Wanted: a tube that hides a shower valve's flow cartridge in front of the wall and keeps spray off it. There are two on each valve, so 6,000 a year.

Datum is the valve body's front face, on the cartridge's axis, outward positive.
- The cartridge has a collar threaded M28 × 1.5 from 0 to 8, a 17 mm hexagon up to 15, then a Ø10 stem. A Ø17 adapter is already on the stem, from 52.8 outward, when the tube goes on.
- A lever hub, Ø32 outside, begins at 49.3. Its rear recess is Ø26.5 and 5 deep. It turns 90° and must not rub on metal. An O-ring 23.5 × 1.5 is to close the joint against spray, with little friction.
- A wall plate with a Ø32.5 hole slides along the tube, anywhere between 2 and 30.

It is in plain view beside polished taps.

The plate has to slide along it, so the outside is a plain Ø32 cylinder, which also runs flush into the hub. I turn it from C360 brass tube, then polish and plate it.

It screws onto the cartridge's own collar, so no fastener shows. The thread is 11 mm long for an 8 mm collar, which leaves room for the tool to run out. Beyond it the bore is Ø26.5, with 2.75 mm of wall.

At 48.8 mm the tube steps down to a nose of Ø26, 5 mm long, that enters the hub's recess. It has 0.5 mm to the hub endways and 0.25 mm round the nose, so metal doesn't rub. The O-ring's groove is Ø23.8 and 2 wide. That squeezes the ring from 1.5 to 1.35 mm: 10 %, enough against spray and easy to turn.

The nose's bore is Ø20, so that the tube passes over the Ø17 adapter.

CAD program (CadQuery, mm):

```python
"""Shroud."""

import cadquery as cq

EDGE_R = 0.5  # the outer edges of shoulder and nose are rounded to half of this
SHROUD_D, SHROUD_L = 32, 48.8
NOSE_D, NOSE_BORE, NOSE_L, SHROUD_BORE, SHROUD_DEPTH, SHROUD_THREAD_L = 26, 20, 5, 26.5, 46, 11
NOSE_GROOVE, NOSE_RING_Z = 23.8, SHROUD_L + 2.7  # a thin ring, squeezed 10 %, keeps spray out and steadies the hub
LEAD_IN = 0.6
THIN_GROOVE_W = 2
COLLAR_THREAD = 28

shroud = (
    cq.Workplane("XY")
    .circle(SHROUD_D / 2).extrude(SHROUD_L)
    .faces(">Z").edges().fillet(EDGE_R / 2)
    .faces("<Z").edges().chamfer(LEAD_IN)
    .faces(">Z").workplane().circle(NOSE_D / 2).extrude(NOSE_L)
    .faces(">Z").edges().fillet(EDGE_R / 2)
)

groove = (
    cq.Workplane("XY", origin=(0, 0, NOSE_RING_Z - THIN_GROOVE_W / 2))
    .circle(SHROUD_D / 2).circle(NOSE_GROOVE / 2)
    .extrude(THIN_GROOVE_W)
)

shroud = (
    shroud.cut(groove)
    .faces("<Z").workplane().hole(NOSE_BORE)
    .faces("<Z").workplane().hole(SHROUD_BORE, SHROUD_DEPTH)
    .faces("<Z").workplane().hole(COLLAR_THREAD, SHROUD_THREAD_L)
)

result = shroud
```
